Each drive wheel of a 275 kg robot needs its own bearings, so that the gearbox carries torque only. This part holds them on the chassis. Distances are outward from the outer face of the chassis side.

- Chassis side: 6 mm steel with a 60.2 mm hole and four holes for M8 on an 80 mm circle.
- Gearbox behind it: a 60 mm centring recess, 4 mm deep, and M8 threads on the same circle. The same screws hold it.
- Two 6205 bearings (52 mm outside, 15 wide) at −3 to 12 and 18 to 33 mm, with 6 mm spacers between their inner and their outer rings, on a turning axle.
- A 30 × 47 × 7 shaft seal outside them.
- The wheel's hub begins at 43 mm. Around the housing there is room to 180 mm diameter.
- Load: 1.2 kN upward at 47 mm, doubled by shocks; in turns up to 730 N sideways at the tread, 120 mm below the axis.
- Splashed with dirty water. 600 a year.

Bearings, seal and gearbox must share one axis, so spigot, bearing bore and seal seat are turned in one chucking from 6061-T6 bar.

The 59.9 mm spigot is 9 mm long: 6 mm pass through the chassis side and 3 mm enter the gearbox's recess and centre it. A flange of 98 × 10 mm lies on the chassis. Four M8 screws pass through it into the gearbox and clamp all three.

The axle turns under a load of fixed direction, so the outer rings may slide in a 52 H7 bore. They sit between a shoulder at 33 mm and a circlip in a 55 mm groove at the inner end. The seal has its own 47 mm seat beyond the shoulder.

A shock in a turn counts most: the outer bearing pushes with at most (2 × 1,200 × 42.5 + 730 × 120) / 21 = 9.0 kN, spread over a 52 × 15 mm seat: 11.6 MPa. A 5 mm wall is ample. A 6205 at the outer place is not: 9.0 kN is 16% over its static rating, 7.8 kN, and can dent its races. So the axle's designer is asked to fit an NU 205 roller bearing there, which has the same size and is rated above 20 kN. It has no seals of its own: it is packed with grease, which the shaft seal and a sealed inner bearing, 6205-2RS, keep in. The inner 6205 takes the side thrust both ways, and its own 9.0 − 2.4 = 6.6 kN is within its rating. One bore suits both bearings. The housing ends at 41 mm, 2 mm short of the hub.

The part in CadQuery (millimetres):

```python
"""Bearing housing."""

import cadquery as cq

CLEAR = {3: 3.4, 4: 4.5, 5: 5.5, 6: 6.6, 8: 9, 12: 12.5}
HOUSING = [(29.45, -9), (29.95, -8.5), (29.95, 0), (49, 0), (49, 10), (31, 10), (31, 40.5), (30.5, 41)]
BEARING_BORE = 26  # 52 H7: a 6205 at the inner end, an NU 205 at the shoulder
HOUSING_BORE = [(26.5, -9), (BEARING_BORE, -8.5), (BEARING_BORE, 33), (23.5, 33), (23.5, 40.5), (24, 41)]
HOUSING_GROOVE = (27.5, -5.15, -3)  # DIN 472, 52 x 2

root, z0, z1 = HOUSING_GROOVE
groove = cq.Workplane("XY", origin=(0, 0, z0)).circle(root).extrude(z1 - z0)

housing = (
    cq.Workplane("XZ")
    .polyline(HOUSING + HOUSING_BORE[::-1])
    .close()
    .revolve(360, (0, 0, 0), (0, 1, 0))
    .cut(groove)
    .copyWorkplane(cq.Workplane("XY", origin=(0, 0, 10)))
    .polarArray(40, 45, 360, 4)
    .hole(CLEAR[8], 20)
)

result = housing
```
